We need a seal between a steel rail and the 1.5 mm aluminium cover that is screwed against it, on an outdoor robot that must reach IP54. The cover comes off for service and goes back on the same seal.

The rail is 1,532 mm long with a flat face. From its middle, M6 nuts sit at 60, 400 and 720 mm each way, on one line. Their round flanges, 12 mm across, stand 1.5 mm proud of the rail, and the cover is pulled down on them. The nearest edge of the rail is 11 mm from that line, and its corner is rounded by 3 mm, so the flat ends at 8 mm. Rain, mud and sun; no load but the screws. Quantity: 60 a year.

The nut flanges stop the cover at 1.5 mm, so the seal must be thicker than that when free. EPDM sponge of 2 mm is squeezed by a quarter at the nuts, whatever torque the screws get, and it stands weather well.

Between the nuts, 1.5 mm sheet alone does not keep that squeeze. The sponge pushes back with about 0.035 MPa, which is 0.63 N/mm on a width of 18 mm. Over the widest gap of 340 mm that would bow even a 100 mm band of 1.5 mm sheet, held rigidly at both ends, by 11 mm, and there is only 0.5 mm of squeeze to lose. A bare cover would lift until the sponge is almost slack, and IP54 would not be met. The cover's designer is therefore asked for an aluminium angle of 20 x 20 x 3 mm on its outside, under the screw heads and as long as the strip, with screws 4 mm longer. The angle bows by about 0.16 mm, which leaves 0.34 mm of squeeze, or 17%. Until the cover has that angle, IP54 is not met.

One strip, 1,529 mm long, covers the rail without a joint. It has six 12 mm holes that fit round the flanges. A width of 18 mm leaves 3 mm of sponge on each side of a flange, so the seal line is unbroken past every screw, and the strip stays within the 11 mm to the rail's edge. Its last 1 mm on that side lies on the rounded corner, at most 0.17 mm lower, and is still squeezed there by 0.33 mm at the nuts.

It is cut from self-adhesive sheet and stuck to the rail, so it stays in place when the cover is lifted off.

The part in CadQuery (millimetres):

```python
"""Rail gasket. Seals a cover to a rail; the rivet nuts' flanges set its squeeze at the screws, and between them the cover needs an angle to keep it."""

import cadquery as cq

RAIL_FOAM = 2  # squeezed to the height of a rivet nut's flange
RIVET_NUT = {6: (9, 12, 12), 8: (11, 15, 14), 10: (13, 17, 16)}  # hole, flange, length as set
BAR = 50
BAR_Y = 795
BULKHEAD_T = 4
BULKHEAD_Y = BAR_Y - BAR / 2
RAIL_Y = BULKHEAD_Y - BULKHEAD_T
HOOD_SCREW_Y = (60, 400, 720)
PANEL_L = 2 * RAIL_Y - 3
RAIL_HOLE_Y = sorted(s * y for s in (-1, 1) for y in HOOD_SCREW_Y)

gasket = (
    cq.Workplane("XY")
    .box(PANEL_L, RIVET_NUT[6][1] + 6, RAIL_FOAM, centered=(True, True, False))
    .faces(">Z")
    .workplane()
    .pushPoints([(y, 0) for y in RAIL_HOLE_Y])
    .hole(RIVET_NUT[6][1])
)

result = gasket
```
